Cover the cable side of a robot's elbow against coolant splash and knocks. Measured from the elbow axis, forward and up, the casting's flat rim has a 59.5 mm radius round the axis and a 49.5 mm radius round a point at (-21, -174), joined by tangents. Six M3 threads, 8 mm deep, are at (38, 38), (-38, 38), (38, -88), (-58, -78), (-64, -185) and (21, -185). A foam gasket on the rim squeezes to 1 mm. Inside, the middle of a moving cable loop comes 26 mm out from the rim. People work nearby, so the outside should be free of sharp edges. The yearly number is 120.

A deep curved shell with screw wells would need a costly mould for 120 a year. Printed in PA12 and painted, it needs none, and the nylon takes knocks.

The cover stands 41 mm out from the rim. With a 2.5 mm skin that leaves 12.5 mm beyond the middle of the cable loop for half the bundle and its movement. The outline runs flush with the casting's edge, the walls lean 2°, and a 16 mm radius runs round the face.

At each thread an 11 mm pillar comes down to the rim, with a well that sinks the head to 19 mm above it. An M3 × 25 screw then has 6 mm in the metal. The shell's edge stops 1 mm short of the rim, and only small collars at the screws touch it. They set the gasket's squeeze as long as the screws are turned gently, to 0.2 N m with thread locker. A screw then pulls about 330 N on the 13.8 mm² of its collar, which is 24 MPa and half of what PA12 bears. The 1.4 N m usual for M3 in aluminium would crush it.

A plain round well would break out through the 16 mm radius, and there its outer lip would thin to a feather edge of 25° to 34°, which can cut a hand. So each well is open to the side from 25 mm above the rim, where its wall is still at least 1.5 mm thick. The edges of the openings then measure 86° or more, and they are rounded by 0.5 mm with a file before the cover is painted. The 11 mm pillars leave about 1.3 mm or more of nylon beside each opening. At 9 mm the opening at (-58, -78) would cut through to the inside and let coolant in.

The part in build123d (millimetres):

```python
"""Right elbow cover. x is forward and z up, with the elbow axis at x = 0, z = 440; the rim lies at y = -70, and the cover stands out toward -y."""

import math
from collections import namedtuple
from build123d import *

UPPER_ARM = 440
SKIN = 2.5  # covers
WELL_PLAY = 0.7  # round a screw head in its well
PRONG_GRIP = 19
FOAM_GAP = 1
LEAD = 0.5  # lead-in chamfers
PITCH = {2.5: 0.45, 3: 0.5, 4: 0.7, 5: 0.8, 6: 1, 8: 1.25, 12: 1, 24: 1.5}
TAP_DRILL = {2.5: 2.05, 3: 2.5, 4: 3.3, 5: 4.2, 6: 5, 8: 6.8, 12: 11, 24: 22.5}
CLEAR = {2.5: 2.9, 3: 3.4, 4: 4.5, 5: 5.5, 6: 6.6, 8: 9, 10: 11}
HEAD = {2.5: (4.5, 2), 3: (5.5, 2.5), 4: (7, 3), 5: (8.5, 4), 6: (10, 5), 8: (13, 6)}  # ISO 4762: diameter, key
O = (0, 0)


def polar(r, angle, centre=O):
    return (centre[0] + r * math.cos(math.radians(angle)), centre[1] + r * math.sin(math.radians(angle)))


def grid(a, b, centre=O):
    return [(centre[0] + i * a / 2, centre[1] + j * b / 2) for i, j in ((1, -1), (1, 1), (-1, 1), (-1, -1))]


def oblong(a, b, r, centre=O):
    """An outline is a list of arcs (x, y, radius), anticlockwise, joined by their tangents; a negative radius is hollow."""
    return [(*p, r) for p in grid(a - 2 * r, b - 2 * r, centre)]


def inset(arcs, by):
    return [(x, y, r - by) for x, y, r in arcs]


Belt = namedtuple("Belt", "pitch width teeth driver driven")
ELBOW_BELT = Belt(5, 9, 90, 20, 20)


def pitch_radius(belt, teeth):
    return teeth * belt.pitch / (2 * math.pi)


def centres(belt):
    free = belt.pitch * (belt.teeth - (belt.driver + belt.driven) / 2)
    step = pitch_radius(belt, belt.driven - belt.driver)
    return (free + math.sqrt(free ** 2 - 8 * step ** 2)) / 4


ELBOW_AT = (0, UPPER_ARM)
ELBOW_BELT_LEAN = 7
ELBOW_MOTOR = polar(centres(ELBOW_BELT), 270 - ELBOW_BELT_LEAN, ELBOW_AT)
PRONG = [(*ELBOW_AT, 60), (*ELBOW_MOTOR, 50)]
PRONG_OUT = 70
FORK_HALF = 111
PRONG_SCREWS = [polar(54, a, ELBOW_AT) for a in (45, 135)] + [(38, 352), (-58, 362)] + [polar(44, a, ELBOW_MOTOR) for a in (195, 345)]
PRONG_WELL_ANGLES = [45, 135, -10, 176, 195, 345]  # from each screw straight out through the skin
PRONG_WELL_LIP = 95  # the screw wells are open to the side from here


def side(y):
    return Plane.XZ.offset(-y)


def tangents(arcs):
    """For each arc of an outline: where it begins, its middle and where it ends."""
    ways = [math.degrees(math.atan2(b[1] - a[1], b[0] - a[0]) - math.acos((a[2] - b[2]) / math.dist(a[:2], b[:2]))) for a, b in zip(arcs, arcs[1:] + arcs[:1])]
    spans = []
    for k, (x, y, r) in enumerate(arcs):
        sweep = (ways[k] - ways[k - 1]) % 360 - 360 * (r < 0)
        spans.append([polar(r, ways[k - 1] + sweep * share, (x, y)) for share in (0, 0.5, 1)])
    return spans


def outline(plane, arcs):
    if len(arcs) == 1:
        return plane * Pos(*arcs[0][:2]) * Wire.make_circle(arcs[0][2])
    spans = tangents(arcs)
    edges = []
    for arc, span, following in zip(arcs, spans, spans[1:] + spans[:1]):
        edges += [Edge.make_three_point_arc(*span)] if arc[2] else []
        edges.append(Edge.make_line(span[2], following[0]))
    return plane * Wire(edges)


def slab(on, arcs, start, end, draft=0, edge=0):
    """An outline extruded from one plane to another, with draft, and a radius round its far end."""
    way = on(end).origin - on(start).origin
    if draft:
        solid = Solid.make_loft([outline(on(start), arcs), outline(on(end), inset(arcs, way.length * math.tan(math.radians(draft))))], ruled=True)
    else:
        solid = Solid.extrude(Face(outline(on(start), arcs)), way)
    return solid.fillet(edge, solid.faces().sort_by(Axis((0, 0, 0), way))[-1].edges()) if edge else solid


def rod(on, at, d, start, end, draft=0):
    way = on(end).origin - on(start).origin
    foot = Plane(on(start).from_local_coords(at), z_dir=way)
    if draft:
        return Solid.make_cone(d / 2, d / 2 - way.length * math.tan(math.radians(draft)), way.length, foot)
    return Solid.make_cylinder(d / 2, way.length, foot)


Pocket = namedtuple("Pocket", "on arcs mouth floor")
Bore = namedtuple("Bore", "on at d mouth floor fit", defaults=[False])  # a fit is H7, with a lead-in
BackFace = namedtuple("BackFace", "on at d through floor behind")  # the far side of a wall, reached through its bore
FaceGroove = namedtuple("FaceGroove", "on at d wide mouth floor")  # for an O-ring, which lies against its outer wall of diameter d
Drilled = namedtuple("Drilled", "on points d mouth floor")
Sunk = namedtuple("Sunk", "on points d mouth floor")  # counterbores and spot faces
Reamed = namedtuple("Reamed", "on points d mouth floor")
Tapped = namedtuple("Tapped", "on points m mouth floor")  # the drill goes three pitches past the thread


def drill_floor(f):
    return f.floor + math.copysign(3 * PITCH[f.m] if isinstance(f, Tapped) else 1, f.floor - f.mouth)


def removed(f):
    """What a machined feature takes away."""
    if isinstance(f, Pocket):
        return [slab(f.on, f.arcs, f.mouth, f.floor)]
    if isinstance(f, BackFace):
        return [rod(f.on, f.at, f.d, f.floor, f.behind)]
    if isinstance(f, FaceGroove):
        return [rod(f.on, f.at, f.d, f.mouth, f.floor) - rod(f.on, f.at, f.d - 2 * f.wide, f.mouth, f.floor)]
    if isinstance(f, Bore):
        bore = rod(f.on, f.at, f.d, f.mouth, f.floor)
        return [bore.fuse(rod(f.on, f.at, f.d + 2 * LEAD, f.mouth, f.mouth + math.copysign(2 * LEAD, f.floor - f.mouth), 45)) if f.fit else bore]
    if isinstance(f, Tapped):
        return [rod(f.on, p, f.m, f.mouth, f.floor).fuse(rod(f.on, p, TAP_DRILL[f.m], f.mouth, drill_floor(f))) for p in f.points]
    if isinstance(f, Reamed):
        return [rod(f.on, p, f.d, f.mouth, f.floor).fuse(rod(f.on, p, round(f.d - 0.2, 1), f.mouth, drill_floor(f))) for p in f.points]
    return [rod(f.on, p, f.d, f.mouth, f.floor) for p in f.points]


def cut(*solids):
    add(list(solids), mode=Mode.SUBTRACT)


def machine(features):
    for feature in features:
        cut(*removed(feature))


def stand_off(on, points, m, seat, far, collar=1):
    """Inside a cover: room for its gasket, with a collar left at each screw to stop on the seat."""
    lifted = seat + math.copysign(FOAM_GAP, far - seat)
    cut(slab(on, oblong(1200, 1200, 0), seat, lifted).cut(*[rod(on, p, CLEAR[m] + 2 * collar, seat, lifted) for p in points]))


def screw_wells(on, points, m, seat, far, outer, grip=4, collar=1, around=3.5):
    """Inside a cover: a pillar to the seat at each screw, with a well for its head; around is how much wider the pillar is than the head."""
    head = seat + math.copysign(grip, far - seat)
    add([rod(on, p, HEAD[m][0] + around, seat, far) & outer for p in points])
    stand_off(on, points, m, seat, far, collar)
    machine([Drilled(on, points, CLEAR[m], far, seat), Sunk(on, points, HEAD[m][0] + WELL_PLAY, far, head)])


def well_mouths(on, points, angles, m, lip, far):
    """Opens each well to the side where it runs out of a curved skin, so that its wall ends at least 1.5 thick"""
    r = (HEAD[m][0] + WELL_PLAY) / 2
    return [Pocket(on, [(*p, r), (*polar(2 * r, a, p), r)], far, lip) for p, a in zip(points, angles)]


arcs = PRONG
seat = -PRONG_OUT
half = -FORK_HALF
edge = 16
screws = PRONG_SCREWS
m = 3
grip = PRONG_GRIP

s = math.copysign(1, half)
with BuildPart() as cover:
    add(slab(side, inset(arcs, 0.5), seat, half, 2, edge))
    cut(slab(side, inset(arcs, 0.5 + SKIN), seat, half - s * SKIN, 2, edge - SKIN))
    screw_wells(side, screws, m, seat, half, slab(side, inset(arcs, 1.5), seat, half - s, 2, edge - 1), grip, around=5.5)
    machine(well_mouths(side, screws, PRONG_WELL_ANGLES, m, s * PRONG_WELL_LIP, half))  # their edges are filed to a 0.5 radius before painting, which is not drawn

result = cover.part
```
